The arm that throws a breaker's toggles turns 68° on an axle, and the axle's outer end needs a bearing at the breaker's flank. The axle's head is 4.4 mm in diameter and reaches from 1.4 to 2.8 mm outside the flank; it can press sideways with 60 N when a welded contact is torn open. Under the head lies the arm's outer cheek, 10 mm wide, with its face 1.4 mm outside the flank; it swings 34° to either side of upright, square to the line of the screws. On the axle's level, 2.9 mm screws with heads 5.5 wide and 2.4 high enter the flank 10.7 mm to one side of the axle and 28.7 mm to the other, through the 1 mm ears of a hood that this part must hold down. It may stand out 6 mm from the flank, and 60,000 are needed a year.

One bar does both jobs: it holds the hood's ears and carries the axle. It is 46.8 x 8.4 x 2.5 mm, with a round boss of 13 mm where the axle lies, as the bar alone would leave under 2 mm beside the bearing.

The bearing is a blind hole, 4.6 mm wide and 1.6 deep, so the axle is covered from outside. The head sits 1.1 mm deep in it, and 60 N over 4.4 x 1.1 mm is 12 MPa, which PA6 bears at this slow swing without grease.

Spacers 0.7 mm high round the screws stand on the ears and keep the bar's back 0.3 mm clear of the moving arm. The screw heads sink 2.2 mm into wells, with 1 mm of nylon left under them. The part is moulded, parted at its back, with a pin in the core for the bearing.

The part in build123d (millimetres):

```python
"""End plate.

The origin is midway between the screws, on the bar's back, 1.7 mm outside the flank.
z points away from the breaker, and the axle lies at x = -9.
"""

from build123d import *

CUT = Mode.SUBTRACT
PLATE, PLATE_BOSS, PLATE_X = (46.8, 8.4, 2.5), 13, 72.7
AXLE_HEAD = (4.4, 1.4)
POLE = 18
BREAKER_X = 53
PLATE_SCREWS = [(-19.7, 60.5), (19.7, 60.5)]
TOGGLE = Vector(-9, 60.5)


def discs(d, *centres, mode=Mode.ADD):
    with Locations(*centres):
        Circle(d / 2, mode=mode)


def rods(d, z0, z1, *centres, mode=Mode.ADD):
    with Locations(*[Vector(c) + (0, 0, (z0 + z1) / 2) for c in centres or [(0, 0)]]):
        Cylinder(d / 2, abs(z1 - z0), mode=mode)


length, width, thick = PLATE
screws = [(x, 0) for x, _ in PLATE_SCREWS]
with BuildPart() as plate:
    with BuildSketch():
        RectangleRounded(length, width, 1.5)
        discs(PLATE_BOSS, (TOGGLE.X, 0))
    extrude(amount=thick)
    fillet(plate.edges().group_by(Axis.Z)[-1], 0.4)
    rods(7.3, BREAKER_X + POLE + 1 - PLATE_X, 0, *screws)  # spacers
    rods(5.7, 0.3, thick, *screws, mode=CUT)
    rods(3.1, -1, thick, *screws, mode=CUT)
    rods(AXLE_HEAD[0] + 0.2, 0, 1.6, (TOGGLE.X, 0), mode=CUT)  # bearing of the arm's axle

result = plate.part
```
